- Closes the end of a table axis away from its motor, carries two end buffers and holds up one end of a sheet cover.
- Datum: base plate's top face and the axis's centre line.
- Two rail plinths end here, centred at ±140 mm. Each has two M6 threads at ±10 mm about its middle, 10 mm up.
- Buffers: M6 studs at ±140 mm, 70 mm up, facing the carriage.
- Cover: 1.5 mm sheet, 427 mm wide and 28 mm deep inside, fixed from above by M4 button screws at ±183 mm. It must pass above the carriage's top at 80 mm, and below a moving plate at 118 mm.
- Load: 110 kg may run into the buffers at 250 mm/s.
- Spatter; 20 a year.

A run into the stops brings 0.5 x 110 x 0.25² = 3.4 J, half to each buffer. If a buffer gives 3 mm, its force peaks near 1.1 kN, 60 mm above the screws. Taking 80 mm of the plate's width, 12 mm of 6061-T6 bends at about 45 MPa through the counterbores. That is low enough for aluminium.

The plate is milled on both sides and painted. It is 426 mm wide, so the cover slips over it with 0.5 mm a side. Its height of 112 mm puts the lower edges of the cover's sides at 84 mm, 4 mm above the carriage. The cover's screw heads, 2.2 mm high on 1.5 mm of sheet, reach 115.7 mm and pass 2.3 mm under the moving plate.

Four M6 heads are sunk into the outer face. The buffers screw into plain M6 threads, and the cover's M4 threads go 11 mm down into the top edge. Between the plinths the plate is left whole, as nothing has to pass through it. Two upright openings of 26 x 62 mm would save only 0.1 kg, and would let spatter in to the axis's screw and rails, which this plate closes off at this end.

The model, in build123d:

```python
"""Y tail plate."""

import itertools
from build123d import *

DOWN = (0, 0, -1)
RIGHT = (1, 0, 0)
LEFT = (-1, 0, 0)
CUT = Mode.SUBTRACT


def pm(half, middle=0):
    """The two values that lie half to each side of the middle."""
    return (middle - half, middle + half)


def grid(*values):
    """Every point that takes one of the given values on each axis."""
    return list(itertools.product(*(v if isinstance(v, tuple) else (v,) for v in values)))


PITCH = {3: 0.5, 4: 0.7, 5: 0.8, 6: 1, 8: 1.25, 10: 1.5, 12: 1.75, 16: 2, 20: 1.5}
TAP_DRILL = {3: 2.5, 4: 3.3, 5: 4.2, 6: 5, 8: 6.8, 10: 8.5, 12: 10.2, 16: 14, 20: 18.5}
CLEAR = {3: 3.4, 4: 4.5, 5: 5.5, 6: 6.6, 8: 9, 10: 11, 12: 13.5, 16: 17.5}
SINK_D = {4: 8.5, 5: 9.5, 6: 11, 8: 14, 10: 17.5, 12: 20}
END_T = 12
PLATE_T = 20
PLINTH_H = 20
PLINTH_SCREWS = pm(10)
BLOCK_H = 40
CARRIAGE_Z = PLINTH_H + BLOCK_H
BUFFER_Z = CARRIAGE_Z + PLATE_T / 2
TRAVEL = {"y": 200, "x": 300}
TRACK = {"y": 140, "x": 75}
END_W = {"y": 426, "x": 206}
END_H = {"y": 112, "x": 120}
AXES = tuple(TRAVEL)
HOOD_SCREWS = {a: pm(END_W[a] / 2 - 30) for a in AXES}
END_SCREWS = {a: tuple(v + d for v in pm(TRACK[a]) for d in PLINTH_SCREWS) for a in AXES}


def boss(points, way, d, length, mode=Mode.ADD):
    """A cylinder from each point along way."""
    with Locations(*[Plane(p, z_dir=way).location for p in points]):
        Cylinder(d / 2, length, align=(Align.CENTER, Align.CENTER, Align.MIN), mode=mode)


def drill(points, way, d, depth):
    boss(points, way, d, depth, CUT)


def tap(points, way, size, depth):
    """A blind thread, drilled three pitches deeper."""
    drill(points, way, size, depth)
    drill(points, way, TAP_DRILL[size], depth + 3 * PITCH[size])


def sink(points, way, size, through, depth=None):
    """A clearance hole, counterbored for a cap screw's head."""
    drill(points, way, CLEAR[size], through)
    drill(points, way, SINK_D[size], depth or size + 1)


def outline(*corners):
    """A sketch through corners (x, y), or (x, y, radius) where they are rounded."""
    with BuildSketch() as sketch:
        with BuildLine():
            Polyline(*[c[:2] for c in corners], close=True)
        make_face()
        for radius in sorted({c[2] for c in corners if len(c) > 2}):
            spots = [Vector(c[:2]) for c in corners if c[2:] == (radius,)]
            fillet([v for v in sketch.vertices() if any((Vector(v) - s).length < 1e-4 for s in spots)], radius)
    return sketch.sketch


def end_plate(axis):
    w, h = END_W[axis] / 2, END_H[axis]
    with BuildPart() as plate:
        with BuildSketch(Plane.YZ):
            add(outline((-w, 0), (w, 0), (w, h, 3), (-w, h, 3)))
        extrude(amount=END_T)
        sink(grid(END_T, END_SCREWS[axis], PLINTH_H / 2), LEFT, 6, END_T)
        drill(grid(0, pm(TRACK[axis]), BUFFER_Z), RIGHT, 6, END_T)
        tap(grid(END_T / 2, HOOD_SCREWS[axis], h), DOWN, 4, 11)
    return plate.part


result = end_plate("y")  # whole between the plinths, to keep spatter out
```
